The end cap of each glove finger stands on cloth and is tipped forward by air pressure, with up to 0.4 N m. Under the cloth it needs a counterpart that anchors it and spreads the load over the fingertip.

Measure from the middle of the cap. Its two ABS tenons, 7.5 x 3 mm with round ends, come through the cloth 4 mm either side of the centre line, long side along the finger. Their shoulders end 1.5 mm below the cloth's outer face; the cloth is 2 mm thick. As moulded, the tenons reach 3.6 mm below that face.

The cloth bends 8.5 mm behind the datum. Seams run 12 mm to each side and 15 mm ahead. Only 3 mm of foam separates your part from the skin. We build 150,000 a year.

The cap's tenons are ABS, so an ABS plate lets them be melted down into it with a hot punch, with no screw near the skin. The plate seats on the shoulders and squeezes the cloth from 2 to 1.5 mm.

Pressure tips the cap forward, so the plate reaches further that way: 12 mm ahead of the datum and 6.5 mm behind. The heel stops 2 mm before the bend in the cloth. It is 18 mm wide with a nearly half-round toe, 3 mm inside the seams.

At 2 mm thick its skin face lies 3.5 mm below the cloth's outer face. The melted heads fill countersinks 0.9 mm deep and end 0.4 mm short of that face, in shallow recesses, so none presses through the foam. The edge toward the skin is rounded by 1.2 mm. The mould parts at the flat face against the cloth.

CAD program (CadQuery, mm):

```python
"""Tip plate."""

import cadquery as cq

CLAMPED = 1.5
TENON_L, TENON_W, TENON_PITCH, TENON_PLAY = 7.5, 3, 8, 0.2  # a pair carries the 0.3 to 0.4 N m of an end cap with 7 to 9 MPa
STAKE = 0.9  # a tenon's end is melted down flush into a countersink this wide and deep
PLATE_T = 1.6
PLATE_R = 3.5
PLATE_EDGE = 1
END_PLATE_W, TIP_PLATE_T, TIP_HEEL, TIP_TOE = 18, 2, 6.5, 12  # the end caps' plates reach this far along the digit
DRAFT = 1
PLATE_DEEP = CLAMPED + PLATE_T

outline = (
    cq.Sketch()
    .push([((TIP_TOE - TIP_HEEL) / 2, 0)])
    .rect(TIP_HEEL + TIP_TOE, END_PLATE_W)
    .reset()
    .vertices("<X")
    .fillet(PLATE_R)
    .reset()
    .vertices(">X")
    .fillet(END_PLATE_W / 2 - 0.5)
    .reset()
)
thickness = TIP_PLATE_T
places = [(0, TENON_PITCH / 2), (0, -TENON_PITCH / 2)]

part = (
    cq.Workplane("XY", origin=(0, 0, -CLAMPED))
    .placeSketch(outline)
    .extrude(-thickness, taper=2 * DRAFT)
    .faces("<Z")
    .edges()
    .fillet(PLATE_EDGE + (thickness - PLATE_T) / 2)
)

head = (
    cq.Workplane("XY", origin=(0, 0, -PLATE_DEEP))
    .pushPoints(places)
    .slot2D(TENON_L + 2 * STAKE, TENON_W + 2 * STAKE)
    .extrude(STAKE, taper=45)
)
part = part.cut(head)

for level, rim in ((-CLAMPED, TENON_PLAY), (-PLATE_DEEP, 2 * STAKE)):
    part = part.cut(
        cq.Workplane("XY", origin=(0, 0, level))
        .pushPoints(places)
        .slot2D(TENON_L + rim, TENON_W + rim)
        .extrude(-thickness)
    )

result = part
```
